- Job: holds one charging contact in the underside of a robot vacuum cleaner, and insulates it.
- Datum: middle of the contact's upper face; z up, y along its length.
- Contact: 13 × 17.4 mm plate, 0.4 mm thick, below z 0. Two legs, 7.8 wide and 0.4 thick, continue it and rise at its ends (outer faces at y ±10) to z 4.6, and are folded inward to hold it.
- A wire is soldered to a leg with tin-silver-copper before fitting.
- Chassis plate: top at z 12.8, 2.9 thick, hole 20.1 × 25.1 with 4.2 corners. Pilot hole for a 2.9 screw at y 17.4. Fitted from above.
- Outer shell: z 0.4 to 2.9, opening 20.2 × 25.2. A tongue 10.2 wide reaches in at each end to y ±10.5.
- Carries 0.8 A; the dock presses upward.
- 400,000 a year.

The contact has to sit nearly 13 mm below the top of the plate that carries it, and the piece must drop in from above with its wire already on. That makes it a deep open cup with a tab at the top. I mould it in glass-filled PBT, which insulates and stands brief soldering heat better than ABS would.

The cup is 19.8 × 24.8 mm at the rim and leans 0.6° inward toward its foot, so it enters the 20.1 × 25.1 hole easily. Its walls are about 1.7 mm. The floor is 1.8 mm thick, with a notch of 8 × 1.2 mm at each end for the legs, which fold over it.

At both ends a recess 11 mm wide and 3.2 mm deep clears the shell's tongues by 0.3 to 0.4 mm. The 1.8 mm tab rests on the chassis and takes one screw, reached from above.

The model, in CadQuery:

```python
"""Pad carrier. The charging pad lies under it, with its upper face at z = 0. With its wire soldered on (tin-silver-copper solder, SAC305), the carrier is dropped through the chassis and held by its tab."""

import cadquery as cq

DRAFT = 0.6
ROOT = 0.6
SIDES = (1, -1)  # the two ends, along y
CLEAR = 3.3
FLOOR_Z = 25.4
PAD_L = 20
PAD_T = 0.4
PAD_Z = 12.2
CARRIER_W = 19.6
CARRIER_L = 24.6
PAD_TONGUE = 10.4
CARRIER_SCREW, CARRIER_TAB = 17.4, 1.8


def rounded(w, h, r):
    return cq.Sketch().rect(w, h).vertices().fillet(r)


high = FLOOR_Z - PAD_Z - PAD_T
top = high + CARRIER_TAB

# The body narrows downward from its top face
body = (
    cq.Workplane(cq.Plane(origin=(0, 0, top), xDir=(1, 0, 0), normal=(0, 0, -1)))
    .placeSketch(rounded(CARRIER_W + 0.2, CARRIER_L + 0.2, 4.1))
    .extrude(top, taper=DRAFT)
)

# Tab with its screw hole
tab = (
    cq.Workplane("XY", origin=(0, 0, high))
    .moveTo(-4, CARRIER_L / 2 - 1)
    .lineTo(4, CARRIER_L / 2 - 1)
    .lineTo(4, CARRIER_SCREW)
    .threePointArc((0, CARRIER_SCREW + 4), (-4, CARRIER_SCREW))
    .close()
    .moveTo(0, CARRIER_SCREW)
    .circle(CLEAR / 2)
    .extrude(CARRIER_TAB)
)

# The pocket widens upward, with a rounded root
pocket = (
    cq.Workplane("XY", origin=(0, 0, 1.8))
    .placeSketch(rounded(CARRIER_W - 3.6, CARRIER_L - 3.4, 2.4))
    .extrude(top - 1.8, taper=-DRAFT)
    .faces("<Z")
    .edges()
    .fillet(ROOT)
)

slots = (
    cq.Workplane("XY")
    .pushPoints([(0, s * (PAD_L / 2 - 0.3)) for s in SIDES])
    .rect(8, 1.6)
    .extrude(2)
)

# The shell reaches in to both ends of a charging pad
gap = 0.3
pad_tongues = (
    cq.Workplane("XY")
    .pushPoints([(0, s * (PAD_L / 2 + 2.4 - gap)) for s in SIDES])
    .rect(PAD_TONGUE + 2 * gap, 4)
    .extrude(3.2)
)

result = body.union(tab).cut(pocket).cut(slots).cut(pad_tongues)
```
